- Takes the pull off a cable that plugs into a drive board inside a robot joint.
- Datum: the board's top face, on the joint's axis; y points toward the mouth of the cable's socket.
- Two M3 screws that hold the board enter from above at x = ±19.1, y = 19.1 and may be used.
- The socket lies between them and needs 9 mm of free height.
- The cable is a loose bundle of eight wires, 4 mm thick. It leaves the plug, turns back over the socket and runs to the axis. It is to be held by a cable tie near y = 25.
- The joint's cover lies 15.5 mm above the board.
- The cable twists as the joint turns; the pull is light. Dry, warm air.
- 1,200 a year.

The cable has to be held above its own socket, so the part is a bridge on the two screws that are there anyway. Its deck is 7 mm wide, 1.5 mm thick and 9.6 mm above the board. That clears the socket and leaves 4.4 mm under the cover for the bundle and the tie's strap.

A tongue 6 mm wide and 1 mm thick reaches out from the middle of the deck. The tie goes round it, and a 9 mm crosspiece at its end keeps the tie from slipping off.

The tie's strap, about 1 mm thick, sets the tongue's section. A tongue as thick as the deck would leave it only 0.6 mm over the socket's free height, and a round 4 mm bundle only 0.4 mm under the cover. So the tongue is 0.5 mm thinner on its underside, which gives the strap 1.1 mm below. Above, the tongue's width lets the eight wires lie flat in two layers, about 3 mm high, which with the strap take 4 of the 4.4 mm. The tie's head goes beside them.

PA6 insulates and is tough enough for a thin tongue, and 1,200 a year carry a mould. It parts on the deck's top face. The legs taper from 6.6 mm under the deck to 6.2 at the board, and their holes from 3.5 to 3.2 mm, so both halves draw straight.

The model, in FreeCAD:

```python
"""Arm cable bracket. A bridge over the bus socket, with a tongue for the cable tie."""

import math
import FreeCAD as App
import Part
from FreeCAD import Vector

BRACKET_T = 1.5
TIE_AT = 6.5
# Arm drive board
SCREW_R = 27
BRIDGE = 9.6


def sin(angle):
    return math.sin(math.radians(angle))


def slot(length, width, y, z, height):
    """A slot along x, centred on x = 0, with length between its end centres."""
    x, r = length / 2, width / 2
    wire = Part.Wire([
        Part.LineSegment(Vector(-x, y - r, z), Vector(x, y - r, z)).toShape(),
        Part.Arc(Vector(x, y - r, z), Vector(x + r, y, z), Vector(x, y + r, z)).toShape(),
        Part.LineSegment(Vector(x, y + r, z), Vector(-x, y + r, z)).toShape(),
        Part.Arc(Vector(-x, y + r, z), Vector(-x - r, y, z), Vector(-x, y - r, z)).toShape(),
    ])
    return Part.Face(wire).extrude(Vector(0, 0, height))


at = SCREW_R * sin(45)

deck = slot(2 * at, 7, at, BRIDGE, BRACKET_T)
tongue = Part.makeBox(6, 8, BRACKET_T, Vector(-3, at + TIE_AT - 4, BRIDGE))
crosspiece = Part.makeBox(9, 2, BRACKET_T, Vector(-4.5, at + TIE_AT + 3, BRIDGE))
crosspiece = crosspiece.makeFillet(0.8, [e for e in crosspiece.Edges if e.BoundBox.ZLength > 1])
part = deck.multiFuse([tongue, crosspiece]).removeSplitter()

# room for the tie's strap, between deck and crosspiece
part = part.cut(Part.makeBox(7, 6, 0.5, Vector(-3.5, at + TIE_AT - 3, BRIDGE)))

places = [Vector(at, at, 0), Vector(-at, at, 0)]
part = part.multiFuse([Part.makeCone(3.1, 3.3, BRIDGE, p) for p in places])
for p in places:
    part = part.cut(Part.makeCone(1.6, 1.75, BRIDGE + BRACKET_T, p))

result = part.removeSplitter()
Part.show(result)
```
